A padded trunk belt needs a strap that draws it shut. The belt measures about 985 mm round the outside and is 143 mm high. In front sits a bought side-release buckle for 50 mm webbing. From the wearer's midline its socket reaches 46 mm to the right and its plug 32 mm to the left. The socket has one 5 mm bar; the plug has two slots, 4.6 mm wide, with a bar between them and one at the end. All slots are 51 mm long. When the wearer leans forward the strap pulls with about 265 N. The helper must be able to tighten it and let it out for thicker clothes, and the free end must not dangle: two loops on the left front will hold it. The belt is washed. 120 straps a year.

This is 50 mm webbing, 1.5 mm thick, the width the buckle is made for. It is cut hot to length, which seals the ends against fraying in the wash.

The two ends do different jobs. At the socket nothing needs adjusting, so the strap turns round the bar and lies back on itself for 75 mm, one and a half widths, which gives room for a box stitch to carry the 265 N.

At the plug it comes up the inner slot, over the middle bar and down the outer slot. Its tail is nipped under the end bar, so pulling on the strap tightens the grip. The tail runs on for 190 mm, to pull on and to let out, and is long enough to pass through both loops. In all the strap is about 1,265 mm long.

CAD program (build123d, mm):

```python
"""Belt strap."""

import math
from collections import namedtuple
from build123d import *

WEBBING_T = 1.5
CORNER = 4
BELT_T = 1.5
BELT_PAD_T = 8
WAIST_X, WAIST_Y, WAIST_R = 161, 109, 93  # the belt's inner face: half width, half depth and corner radius
FLAP_X = -52
FLAP_STEP = 4.5
BINDING_T = 1
BELT_STRAP_W = 50
BUCKLE_X = 5
BUCKLE_H = 10
BUCKLE_SOCKET = 51
BUCKLE_PLUG = 27
BUCKLE_BAR = 5
BUCKLE_SLOT = 4.6
BELT_SEAM, BELT_TAIL = 1.5 * BELT_STRAP_W, 190  # the box-stitched lap behind the socket, and the free end past the plug
Run = namedtuple("Run", "at heading length curve")
Strip = namedtuple("Strip", "course start end lift thick")


def way(angle):
    return Vector(math.cos(angle), math.sin(angle))


def polar(radius, angle, centre=(0, 0)):
    """A point so many degrees round from the front, toward +x."""
    return Vector(*centre) + way(math.radians(angle - 90)) * radius


def arc_corner(radius, start, end, centre):
    """The corner of a course that follows an arc between two such angles."""
    at = polar(radius / math.cos(math.radians(end - start) / 2), (start + end) / 2, centre)
    return at.X, at.Y, radius


def course(*corners):
    """Runs through corners (x, y) and (x, y, radius)."""
    points = [Vector(*c[:2]) for c in corners]
    headings = [math.atan2((b - a).Y, (b - a).X) for a, b in zip(points, points[1:])]
    runs, at = [], points[0]
    for corner, point, heading, onward in zip(corners[1:], points[1:], headings, headings[1:] + headings[-1:]):
        turn, radius = (onward - heading + math.pi) % math.tau - math.pi, corner[2] if len(corner) > 2 else 0
        tangent = radius * math.tan(abs(turn) / 2)
        straight = (point - at).dot(way(heading)) - tangent
        assert straight > -1e-6, f"no room for the bend at {corner}"
        if straight > 1e-6:
            runs.append(Run(at, heading, straight, 0))
        if radius:
            arc = Run(point - way(heading) * tangent, heading, radius * abs(turn), math.copysign(1 / radius, turn))
            if runs and math.isclose(runs[-1].curve, arc.curve):
                runs[-1] = runs[-1]._replace(length=runs[-1].length + arc.length)
            else:
                runs.append(arc)
        at = point + way(onward) * tangent
    return tuple(runs)


def length(runs):
    return sum(run.length for run in runs)


def spot(runs, s, lift=0.0, z=0.0):
    """The plane at s along a course and lift to its right: x onward, y up, z outward."""
    for run in runs[:-1]:
        if s <= run.length:
            break
        s -= run.length
    else:
        run = runs[-1]
    turn = s * run.curve
    at = run.at + way(run.heading + turn / 2) * (2 * math.sin(turn / 2) / run.curve if run.curve else s)
    out = way(run.heading + turn - math.pi / 2)
    return Plane(at + out * lift + Vector(0, 0, z), x_dir=way(run.heading + turn), z_dir=out)


def spans(strip):
    """The stretch of each run that a strip covers: from, to, curvature."""
    s, out = 0, []
    for run in strip.course:
        a, b = max(s, strip.start), min(s + run.length, strip.end)
        if b - a > 1e-6:
            out.append((a, b, run.curve))
        s += run.length
    return out


def side_line(strip, lift):
    with BuildLine() as line:
        for a, b, curve in spans(strip):
            start, middle, end = (spot(strip.course, s, lift).origin for s in (a, (a + b) / 2, b))
            ThreePointArc(start, middle, end) if curve else Line(start, end)
    return line.line


def plan(strip):
    """A strip seen on edge."""
    lifts = (strip.lift, strip.lift + strip.thick)
    with BuildSketch() as sketch:
        with BuildLine():
            for lift in lifts:
                add(side_line(strip, lift))
            for s in (strip.start, strip.end):
                Line(*(spot(strip.course, s, lift).origin for lift in lifts))
        make_face()
    return sketch.sketch


def whole(runs, thick, lift=0):
    return Strip(runs, 0, length(runs), lift, thick)


def end_edges(edges, strip, s):
    """The two short edges at one end of a strip."""
    middle = spot(strip.course, s, strip.lift + strip.thick / 2).origin
    return [e for e in edges if math.hypot((e.center() - middle).X, (e.center() - middle).Y) < 0.01 and e.length < strip.thick + 0.5]


FRONT_X, SIDE_Y = WAIST_X - WAIST_R, WAIST_Y - WAIST_R


def waist(start, end, lift=0):
    x, y, r = WAIST_X + lift, WAIST_Y + lift, WAIST_R + lift
    return [*start, (x, -y - FLAP_STEP, r), (x, y, r), (-x, y, r), *end]


BELT_OUT = BELT_PAD_T + BELT_T
FLAP_Y = -WAIST_Y - FLAP_STEP - BELT_OUT


def belt_strip():
    """From the free tail through the plug, once round the belt, and through the socket.

    At the plug the strap comes up the inner slot, over the middle bar and down the outer slot; its tail is nipped under the end bar, and lies in two keepers.
    At the socket it turns round the bar, and is box-stitched to itself.
    """
    t, rest, ramp, play = WEBBING_T, 2 * WEBBING_T + 0.1, 10, 0.4
    over, tip = FLAP_Y - BUCKLE_H - BINDING_T, Vector(FLAP_X - BINDING_T, FLAP_Y - BINDING_T)
    r, lying = WAIST_R + BELT_OUT, WAIST_R + BELT_OUT + rest
    middle_bar = BUCKLE_X + BUCKLE_PLUG - 1.5 * BUCKLE_BAR - BUCKLE_SLOT
    outer_slot, inner_slot = (middle_bar + side * (BUCKLE_BAR / 2 + t + play) for side in (1, -1))
    centre, sweep = Vector(FRONT_X, -SIDE_Y - FLAP_STEP), math.degrees((BELT_TAIL + BUCKLE_X + BUCKLE_PLUG - FRONT_X) / lying)
    start = [tuple(polar(lying, sweep, centre))[:2], arc_corner(lying, 0, sweep, centre), (outer_slot, FLAP_Y - rest, t),
             (outer_slot, over - t, 2 * t), (inner_slot, over - t, 2 * t), (inner_slot, FLAP_Y, 2 * t)]
    socket, socket_r, centre = BUCKLE_X - BUCKLE_SOCKET + BUCKLE_BAR + BUCKLE_SLOT - play, (tip.Y - over) / 2, Vector(-FRONT_X, -SIDE_Y)
    leaves = math.atan2((tip - centre).X, (centre - tip).Y) - math.acos(r / (tip - centre).length)
    lands = tip - way(leaves) * ramp + way(leaves - math.pi / 2) * rest
    straight = math.sqrt((tip - centre).length ** 2 - r**2) - ramp
    first, final = math.degrees(leaves), math.degrees(leaves - (BELT_SEAM - straight) / lying)
    end = [arc_corner(r, -90, first, centre), (tip.X, tip.Y, CORNER), (socket, tip.Y, socket_r), (socket, over, socket_r), (BUCKLE_X - BUCKLE_SOCKET - t, over, CORNER),
           (lands.X, lands.Y, CORNER), arc_corner(lying, final, first, centre), tuple(polar(lying, final, centre))[:2]]
    return whole(course(*waist(start, end, BELT_OUT)), t)


BELT_STRAP = belt_strip()
strip = BELT_STRAP
width = BELT_STRAP_W
corners = (0, 0)

with BuildPart() as part:
    extrude(plan(strip), width / 2, dir=(0, 0, 1), both=True)
    for s, radius in zip((strip.start, strip.end), corners):
        if radius:
            fillet(end_edges(part.edges(), strip, s), radius)

result = part.part
```
